This cover closes the underside of a spraying drone's electronics bay against chemical splash and hosing; 2,000 are needed a year. Measured in mm from the bay's centre and from the level of the leg posts' feet, the canopy's rim, 2 wide, lies 12 up, with corners at (±230, ±52), (±194, ±90), (±160, ±173), (±79.5, ±220) and (±52, ±228), and a foam gasket 6 wide, squeezed from 4 to 2.7, seals against it. Sixteen leg posts, 9.6 across, must reach the legs unhindered at x = ±98 and ±148, y = ±52 and ±92; the legs' flanges, 68 by 58 about (±123, ±72), are screwed to their feet; four posts for 4.2 mm tapping screws end 2 up at (±28, ±180), and leads pass in grommets made for 25 mm holes in a 2 mm panel at (±18, 0) and (0, -66).

A 2 mm wall suits the grommets and is enough for the cover's own weight and some leads, but not for the gasket. Squeezed by a third, such foam pushes with some 0.05 MPa on the canopy's 2 mm rim, or 0.1 N per mm. The side rims stand 73 mm out from the legs' flanges and over 200 mm from the four screws in the floor. Held by these alone, a flat floor would sag 0.1 x 73³ / (3 x 2200 x 0.67) = 8.8 mm there. The sloping edge saves part of that, but the whole squeeze is only 1.3 mm, so four screws can't be relied on to seal the sides. The rim therefore has sixteen lugs outside the gasket, with M4 screws in 5.5 mm holes at most 105 mm apart; between them the rim sags only about 0.2 mm, which leaves 1.1 mm of the squeeze. On each lug a pad 10 mm across rises 2.7 mm above the rim, to the level of the canopy's, so that the screws can't crush the gasket. The canopy's designer is asked for sixteen lugs to match, 10 mm wide, flush with the canopy's rim and with M4 x 6 inserts, at (±236, ±36), (±190, ±115.5), (±146.5, ±188) and (±52.5, ±234). The screws, M4 x 10, go in from below. Until the canopy has its lugs, the sides can't be relied on to seal, so the cover isn't made before they are settled. ASA stands sun and weather, and moulding gives the dish, rim, lugs and all the holes in one shot.

The gasket sets the rim's height: 12 - 2.7 = 9.3 mm. The floor lies level with the posts' feet, so the piece becomes a shallow dish. Its sloping sides stiffen it and leave the mould easily. The rim is 8 mm wide on top, which gives the 6 mm gasket a full seat.

The leg posts pass through 11 mm holes with 0.7 mm of room all round. The legs therefore bear on the posts and never squeeze the plastic. The legs' flanges cover the 0.7 mm rings that stay open, but don't seal them against a hose. Each ring is therefore filled with neutral-cure silicone before the legs go on, and the four screws in the floor get some under their heads.

A moulding 484 mm long varies in shrinkage. The four screw holes in the floor are therefore slots, 6 by 4.8 mm, that point at the centre. The cover can shrink more or less and still go on. Crosswise the slots hold it central within 0.3 mm. Lengthwise, the way they nearly all point, it can slip 0.7 mm until the leg posts stop it, which still leaves 1.3 mm of the canopy's 2 mm rim on the gasket. The lugs' round holes leave 0.75 mm round their screws. At 240 mm from the centre that takes a difference of 0.3% in shrinkage between cover and canopy. So that the holes meet, the canopy is set on before the legs, and all sixteen screws are started before the four in the floor are tightened.

CAD program (CadQuery, mm):

```python
"""Lower cover."""

import math
import cadquery as cq

CLEAR = {2.5: 2.9, 3: 3.4, 4: 4.5, 5: 5.5}
SOCKET_HALF = 41
BAY_END = 180
COVER_POSTS = [(x, y) for x in (-28, 28) for y in (-BAY_END, BAY_END)]
GROMMETS = [(-18, 0), (18, 0), (0, -66)]
GROMMET_HOLE = 25
CANOPY_Z = 422
CANOPY_R = 230
CANOPY_FACE_HALF, CANOPY_WAIST, CANOPY_NOSE = 52, (194, 90), (52, 228)
CANOPY_EDGE = 5
SCREW_SLOT, LEG_POST_HOLE = 6, 11
COVER_Z, COVER_WALL = 410, 2
GASKET_FITTED = 2.7
COVER_H = CANOPY_Z - COVER_Z - GASKET_FITTED
# Lugs outside the gasket; their pads meet the canopy's lugs and limit the gasket's squeeze
RIM_LUG_D, RIM_PAD_D, RIM_HOLE = 26, 10, 5.5
RIM_SCREWS = [(sx * x, sy * y) for sx in (-1, 1) for sy in (-1, 1) for x, y in ((236, 36), (190, 115.5), (146.5, 188), (52.5, 234))]
RIM_LUGS = [(0.97 * x, 0.97 * y) for x, y in RIM_SCREWS]  # centred near the rim's edge, for a broad root
LEG_X = 136
LEG_Y = 72
LEG_SCREWS = [(x, y) for x in (-38, 12) for y in (-20, 20)]


def polar_xy(radius, angle, side=0):
    """The point at that radius along a heading, and side to the left of it."""
    c, s = math.cos(math.radians(angle)), math.sin(math.radians(angle))
    return radius * c - side * s, radius * s + side * c


def outline(points, z, radius, inset):
    wire = cq.Wire.makePolygon([cq.Vector(x, y, z) for x, y in points], close=True)
    wire = wire.offset2D(-inset, "intersection")[0]
    return wire.fillet2D(radius, wire.Vertices())


def bosses(d, points, z0, z1):
    return cq.Workplane("XY", origin=(0, 0, z0)).pushPoints(points).circle(d / 2).extrude(z1 - z0)


def radial_slots(length, width, points, z0, z1):
    """Slots that point at the middle of their pattern, so that the screws still fit when a moulding shrinks more or less."""
    mx = sum(x for x, y in points) / len(points)
    my = sum(y for x, y in points) / len(points)
    slots = cq.Workplane("XY")
    for x, y in points:
        angle = math.degrees(math.atan2(y - my, x - mx))
        slots = slots.union(cq.Workplane("XY", origin=(x, y, z0)).slot2D(length, width, angle).extrude(z1 - z0))
    return slots


def body_plan(reach, face_half, waist, nose):
    """The plan of the canopy's rim: six arm faces, a waist beside each side arm, and a flat nose and tail."""
    quarter = [(reach, face_half), waist, polar_xy(reach, 60, -face_half), polar_xy(reach, 60, SOCKET_HALF), nose]
    half = quarter + [(-x, y) for x, y in reversed(quarter)]
    return half + [(-x, -y) for x, y in half]


CANOPY_PLAN = body_plan(CANOPY_R, CANOPY_FACE_HALF, CANOPY_WAIST, CANOPY_NOSE)
LEG_POSTS = [(sx * (LEG_X + x), sy * LEG_Y + y) for sx in (-1, 1) for sy in (-1, 1) for x, y in LEG_SCREWS]


def cover_dish(inset):
    """The dished middle of the lower cover, inset from its outside."""
    bottom = outline(CANOPY_PLAN, inset, 4, 16 + inset / 2)
    top = outline(CANOPY_PLAN, COVER_H, 4, 5 + 1.5 * inset)
    return cq.Workplane(obj=cq.Solid.makeLoft([bottom, top], True))


cover = (
    cq.Workplane("XY", origin=(0, 0, COVER_H - COVER_WALL))
    .polyline(CANOPY_PLAN)
    .close()
    .extrude(COVER_WALL)
    .edges("|Z")
    .fillet(CANOPY_EDGE)
    .union(bosses(RIM_LUG_D, RIM_LUGS, COVER_H - COVER_WALL, COVER_H))
    .union(bosses(RIM_PAD_D, RIM_SCREWS, COVER_H - COVER_WALL, CANOPY_Z - COVER_Z))
    .union(cover_dish(0))
    .cut(cover_dish(COVER_WALL))
    .cut(radial_slots(SCREW_SLOT, CLEAR[4] + 0.3, COVER_POSTS, 0, COVER_WALL))
    .cut(bosses(LEG_POST_HOLE, LEG_POSTS, 0, COVER_WALL))  # the legs bear on the leg posts, not on the cover; silicone fills the rings
    .cut(bosses(GROMMET_HOLE, GROMMETS, 0, COVER_WALL))
    .cut(bosses(RIM_HOLE, RIM_SCREWS, COVER_H - COVER_WALL, CANOPY_Z - COVER_Z))
)

result = cover
```
